The protective earth of a servo motor enters through one pin of its power socket. The socket is moulded in plastic round this pin. Datum: the floor of the cavity that the plug enters.

- The plug takes a round pin of 1.2.
- The phase pins beside it end 4.3 above the floor. Earth must connect at least 1 mm before them.
- The cavity's rim is 6.5 above the floor, and the pin must stay below it.
- Under the floor the plastic is 1.6 thick, followed by a pillar 3 across and 2.4 long.
- An earth wire is soldered on below the pillar and needs at least 2 mm of pin.
- The plug's pull must not draw the pin out; about 100 °C.
- 30,000 a year.

The tip stands 5.7 above the floor: 1.4 ahead of the phase pins and 0.8 below the rim, where it is sheltered. The plastic takes up 4 below the floor, and 2.3 is left for the wire, so the pin is 12 long.

Smooth wire in plastic could be pulled out with the plug. A collar 1.8 across and 0.6 thick therefore sits 4.9 from the foot. That places it inside the 1.6 floor, with plastic above and below it, and not in the slim pillar.

The pin is headed from 1.2 brass wire, which forms the collar without cutting and wastes no metal. C260 is ductile enough for that and takes solder. The ends are chamfered by 0.24 to lead into the plug, and gold plating keeps the earth path low in resistance.

The model, in CadQuery:

```python
"""Earth contact. z = 0 is the pin's foot, 6.3 below the cavity's floor; z points to the tip."""

import cadquery as cq

CONTACT_D = 1.2
EARTH_L = 12
EARTH_COLLAR = (1.8, 4.9, 0.6)  # across, from the pin's foot, thick: anchors the contact in the moulding


def wire_pin(d, length, collar=None):
    """collar is (across, from the foot, thick)."""
    pin = cq.Workplane("XY").circle(d / 2).extrude(length).edges("%CIRCLE").chamfer(d / 5)
    if collar:
        pin = pin.union(
            cq.Workplane("XY").workplane(offset=collar[1]).circle(collar[0] / 2).extrude(collar[2])
        )
    return pin


def make_earth_contact():
    return wire_pin(CONTACT_D, EARTH_L, EARTH_COLLAR)


result = make_earth_contact()
```
